An upright on the deck of a sensor vehicle holds a lidar on a bracket, a camera and a small junction box: 1.4 kg in all, acting about 330 mm up, at up to 1 g in any direction. Heights are from its foot. The lidar bracket has M5 screws at 327 and 349 mm on the front, the camera arm one at 255 on the left, and the box one at 179 on the front. Two braces hold the front and rear faces at 35 and 85 mm. The base plate has one countersunk M5 hole on the axis. Users will move instruments and add one above the lidar, whose top is at 387 mm. Five are wanted a year.

Users move instruments, so fixed holes would soon be wrong. A 20 × 20 mm extruded profile with a 5 mm slot in each face takes M5 nuts at any height and on any side. It is a stock section in 6063-T6, and only has to be sawn and worked at its ends.

Counting just its four solid corners, the section has about 5,000 mm⁴. The braces reach about 100 mm up, so 14 N acting 230 mm above them bends it by less than 0.2 mm, which keeps the lidar steady.

The length is 492 mm, which leaves 105 above the lidar for the extra instrument. The profile's 4.2 mm core is tapped M5 for 14 mm at the foot, so one screw from below holds it without a welded flange. At the top the core is opened to 4.5 mm for the peg of an end cap.

The part in build123d (millimetres):

```python
"""Mast."""

from functools import cache
from build123d import *

UP = (0, 0, 1)
DOWN = (0, 0, -1)
MAST_L = 492
BASED = (Align.CENTER, Align.CENTER, Align.MIN)
CUT = Mode.SUBTRACT


def spot(at, along=UP, across=None):
    """A place whose z points along, and whose x across."""
    return Location(Plane(origin=at, z_dir=along, x_dir=across))


def outline(*corners):
    """A flat face through (x, y) or (x, y, corner radius)."""
    face = Face(Wire.make_polygon([c[:2] for c in corners]))
    for corner in corners:
        if len(corner) > 2:
            face = face.fillet_2d(corner[2], [face.vertices().sort_by_distance(corner[:2])[0]])
    return face


def slab(plane, face, height, mode=Mode.ADD):
    extrude(plane * face, height, dir=plane.z_dir, mode=mode)


def pegs(starts, along, d, length, mode=Mode.ADD):
    with Locations(*[spot(at, along) for at in starts]):
        Cylinder(d / 2, length, align=BASED, mode=mode)


def bores(mouths, along, d, depth):
    pegs(mouths, along, d, depth, CUT)


MAST_SLOT = [(10, -9), (10, -2.6), (8.2, -2.6), (8.2, -5.5), (6.6, -5.5), (3.7, -2.7), (3.7, 2.7), (6.6, 5.5), (8.2, 5.5), (8.2, 2.6), (10, 2.6), (10, 9)]
MAST_SECTION = [corner for a, b in ((1, 0), (0, 1), (-1, 0), (0, -1)) for corner in [(a * x - b * y, b * x + a * y) for x, y in MAST_SLOT]]  # 20 x 20, slot 5
MAST_CORE, MAST_THREAD, MAST_CAP_PEG = 4.2, 14, (4.5, 8)


@cache
def make_mast():
    with BuildPart() as mast:
        slab(Plane.XY, outline(*MAST_SECTION), MAST_L)
        bores([(0, 0, 0)], UP, MAST_CORE, MAST_L)
        bores([(0, 0, 0)], UP, 5, MAST_THREAD)
        bores([(0, 0, MAST_L)], DOWN, MAST_CAP_PEG[0], MAST_CAP_PEG[1] + 2)
    return mast.part


result = make_mast()
```
